Grease channels are milled into the top of a moving carriage and need closing. The grease is fluid and arrives at up to 10 bar; leaks would starve a bearing.

Coordinates start at the middle of the carriage's flat top. The channels are 3.2 mm wide, about 450 mm long in all, and lie within x = ±47.1, y = ±58.6. Nine M4 threads are ready: one at the centre, four at x = ±37, y = ±15, and four at x = ±27, y = ±47. The flat top ends at x = ±52. Pockets for other screws begin at y = ±63.2; four more, 9 mm across with their heads fully sunk, lie at x = ±24, y = ±15 and may be covered.

A fixed cover passes overhead, 11 mm up in the middle and 5 mm up at x = ±51. Screw heads are 4 mm high. One per carriage makes 200 a year.

At 10 bar the channels push up with 450 × 3.2 × 1 MPa = 1.4 kN, or 160 N for each of the nine screws. A flat plate can hold that if it is stiff enough between them, so I use 3.04 mm 5052-H32 sheet, laser-cut and tumbled to take off the burr.

It is 102 by 124 mm. That laps the outermost channels by at least 3.4 mm all round, stays on the flat top and stops 1.2 mm short of the outer screw pockets. The corners are rounded to 4 mm.

A cut gasket would need narrow strips between the channels. The lid is bedded on flange sealant instead, which needs no groove in either face.

With its screw heads the lid stands 7 mm high, 4 mm under the middle of the cover. At the edges, where the cover is lower, there are no heads. The holes are 4.5 mm clearance.

CAD program (CadQuery, mm):

```python
"""Channel lid."""

import cadquery as cq

CLEARANCE = {3: 3.4, 4: 4.5, 5: 5.5, 6: 6.6}
PLATE_T = 3.04
LID_W, LID_L, LID_R = 102, 124, 4  # bedded on anaerobic flange sealant
LID_SCREWS = [(0, 0), *((i * x, j * y) for x, y in ((37, 15), (27, 47)) for i in (-1, 1) for j in (-1, 1))]

result = (
    cq.Workplane("XY")
    .rect(LID_W, LID_L)
    .extrude(PLATE_T)
    .edges("|Z")
    .fillet(LID_R)
    .faces(">Z")
    .workplane(origin=(0, 0, PLATE_T))
    .pushPoints(LID_SCREWS)
    .hole(CLEARANCE[4])
)
```
